- Left wall of the sealed battery housing that hangs between a robot's wheels.
- Datum: x forward from the box's middle, z above ground, mm.
- It closes a bent trough of 2.5 mm aluminium whose outside runs from x -358 to 358 and down to z 128, with corner bends of 5.5 outer radius. A flange ring lies on top from z 349.
- Outside, swivelling wheel drives pass 6.3 mm from the wall's outer face.
- Inside hangs a 0.65 kg charge controller: M5 screws at (15, 200) and (125, 200).
- Outside hangs a 0.8 kg brake resistor with its heat sink: M5 studs at x -33 and 117, z 142 and 250. Its lead has a 10 grommet at (160, 220).
- A membrane vent for a 12 hole sits at (250, 300).
- Road spray; 50 a year.

The wall has to seal, carry two modules and take as little width as it can, because wheel drives pass close outside. A flat sheet of 2.5 mm 5052 is enough. It matches the trough's thickness, so both edges melt evenly in the weld.

It is 716 x 221. The lower corners are rounded to 5.5 to follow the trough's bends, which leaves no gap to fill.

All holes are made while the sheet is flat. The controller's two are 5.5, for screws from outside with sealing washers. The four stud holes are 5 and are drilled, since clinch studs need a true bore. They keep the heat sink near the middle of the wheelbase, away from the drives.

The vent lies high, where less spray reaches it, and lets the housing breathe as it warms. The resistor's lead has its own hole beside the sink.

CAD program (FreeCAD, mm):

```python
"""Left keel side, drawn flat: x as in the brief, y is the height above ground, and z = 0 is the outer face."""

import FreeCAD as App
import Part
from FreeCAD import Vector

FRONT_X = 302
REAR_X = -218
PIVOT_X = (FRONT_X + REAR_X) / 2
TUB_Z = 355
KEEL_X = 358
KEEL_Z = 128
KEEL_T = 2.5
BEND_R = 3
GASKET_GAP = 2
KEEL_TOP, VENT = TUB_Z - GASKET_GAP, (250, 300, 12)
KEEL_RING_T = 4
CHARGER = (140, 90, 40)
CHARGER_AT = (70, 200)
RESISTOR_Z = 196
RESISTOR_LEAD = (160, 220, 10)
COOLER_STUDS = [(x, y) for x in (-75, 75) for y in (-54, 54)]
CLEAR = {3: 3.4, 4: 4.5, 5: 5.5, 6: 6.6, 8: 9, 10: 11}


def holes(points, d):
    return [Part.makeCylinder(d / 2, KEEL_T, Vector(x, y, 0)) for x, y in points]


def moved(points, at):
    return [(x + at[0], y + at[1]) for x, y in points]


def pair(reach):
    return [(-reach, 0), (reach, 0)]


KEEL_WALL_TOP = KEEL_TOP - KEEL_RING_T
CHARGER_SCREWS = moved(pair(CHARGER[0] / 2 - 15), CHARGER_AT)
screws = CHARGER_SCREWS
vents = [VENT]

wall = Part.makeBox(2 * KEEL_X, KEEL_WALL_TOP - KEEL_Z, KEEL_T, Vector(-KEEL_X, KEEL_Z, 0))
lower_corners = [
    e for e in wall.Edges
    if abs(e.CenterOfMass.y - KEEL_Z) < 1e-6 and abs(e.CenterOfMass.z - KEEL_T / 2) < 1e-6
]
wall = wall.makeFillet(BEND_R + KEEL_T, lower_corners)

cutters = holes(screws, CLEAR[5])
cutters += holes(moved(COOLER_STUDS, (PIVOT_X, RESISTOR_Z)), 5)  # clinch studs
for x, z, d in [RESISTOR_LEAD, *vents]:
    cutters += holes([(x, z)], d)

result = wall.cut(cutters)
Part.show(result)
```
